A patrol robot's sensor mast stands on this part, which also ties the chassis' two side frames together. Datum: mast axis at the part's upper face, x rearward, y right.

- Side frames: inner faces at y=±190, with M6 bolts from outside at x=-100, 0 and 76, 22 below the datum. Nobody can hold a nut inside.
- Mast foot: 184 across, six M8 on a 160 circle, the first on x. Leads drop through its 40 mm middle.
- M5 posts for the body's cover at (0,±100) and (70,±70).
- Aluminium lidar bracket, welded on, with feet at x=-144 to -98 and y=±56 to ±82. A key reaches its bolt from below at (-114,0).
- An aerial lead passes at (28,-135).
- Other leads pass at x=-170, at x=120 and 38 below the datum.
- Load: 170 N sideways, 729 above the datum.
- Dry, inside the body. 200 a year.

The push makes 170 × 0.729 = 124 N m, which the side frames take as 326 N up and down, 380 apart. At the mast's outer bolts, 121 inboard of a frame, that is 39 N m. Less its holes, 240 mm of 4 mm sheet then sees 62 MPa with no help from the flanges; 5052-H32 yields near 195, or near 90 where the bracket's weld has softened it. This alloy also bends at a 4 mm radius and welds to the bracket.

At 200 a year a laser blank with four bends needs no tool. The flanges are 32 deep and stay above the leads. They stop 9 short of each corner, so the folds don't meet.

Holes for M6 clinch nuts in the side flanges and M5 ones in the top give threads that need no spanner. The mast's bolts pass through plain 9 mm holes. A 20 mm hole admits the lidar key, and a 16 mm one takes a grommet for the aerial lead.

The part in OpenSCAD (millimetres):

```openscad
// Top deck.

$fn = 96;

SIDES = [-1, 1];  // left, right
CLEAR_8 = 9;  // clearance hole
CLINCH_5 = 6.4;  // clinch nuts' holes
CLINCH_6 = 8.7;
AERIAL_AT = [28, -135];
FRAME_S = 190;  // inner face of the side frames
TOP_T = 4;
TOP_X = [-160, 104];
TOP_BOLT_X = [-100, 0, 76];
FLANGE_H = 32;
FLANGE_BOLT = 22;
GROMMET_HOLE = 16;
LIDAR_X = -114;
FOOT_CIRCLE = 160;
CABLE_WAY = 40;
SHELL_POSTS = [[0, -100], [0, 100], [70, -70], [70, 70]];
eps = 0.01;

// An upright outline from bottom to top with its upper corners rounded.
module arch(x0, x1, bottom, top, r) {
    hull() {
        for (x = [x0 + r, x1 - r])
            translate([x, top - r]) circle(r);
        translate([x0, bottom]) square([x1 - x0, top - r - bottom]);
    }
}

// The section of a bent sheet with two flanges turned down; the inner radius is one thickness.
module bent(x0, x1, thick) {
    difference() {
        arch(x0, x1, -FLANGE_H, 0, 2 * thick);
        arch(x0 + thick, x1 - thick, -FLANGE_H - eps, -thick, thick);
    }
}

// A hole from the origin down the z axis.
module drill(d, depth = 20) {
    translate([0, 0, -depth - eps])
        cylinder(d = d, h = depth + 2 * eps);
}

// A deck between the side frames with four flanges turned down; its upper face lies on z = 0.
module tray(x0, x1, thick) {
    short = 2 * thick + 1;
    translate([x0 + short, 0, 0])
        rotate([90, 0, 90])
            linear_extrude(height = x1 - x0 - 2 * short)
                bent(-FRAME_S, FRAME_S, thick);
    rotate([90, 0, 0])
        linear_extrude(height = 2 * (FRAME_S - short), center = true)
            bent(x0, x1, thick);
}

difference() {
    tray(TOP_X[0], TOP_X[1], TOP_T);
    drill(CABLE_WAY);
    for (k = [0:5])
        rotate([0, 0, 60 * k]) translate([FOOT_CIRCLE / 2, 0, 0]) drill(CLEAR_8);
    for (at = SHELL_POSTS)
        translate(at) drill(CLINCH_5);
    translate([LIDAR_X, 0, 0]) drill(20);  // for the lidar bolt's key
    translate(AERIAL_AT) drill(GROMMET_HOLE);
    for (side = SIDES, x = TOP_BOLT_X)
        translate([x, side * FRAME_S, -FLANGE_BOLT])
            rotate([-90 * side, 0, 0])
                drill(CLINCH_6, TOP_T);
}
```
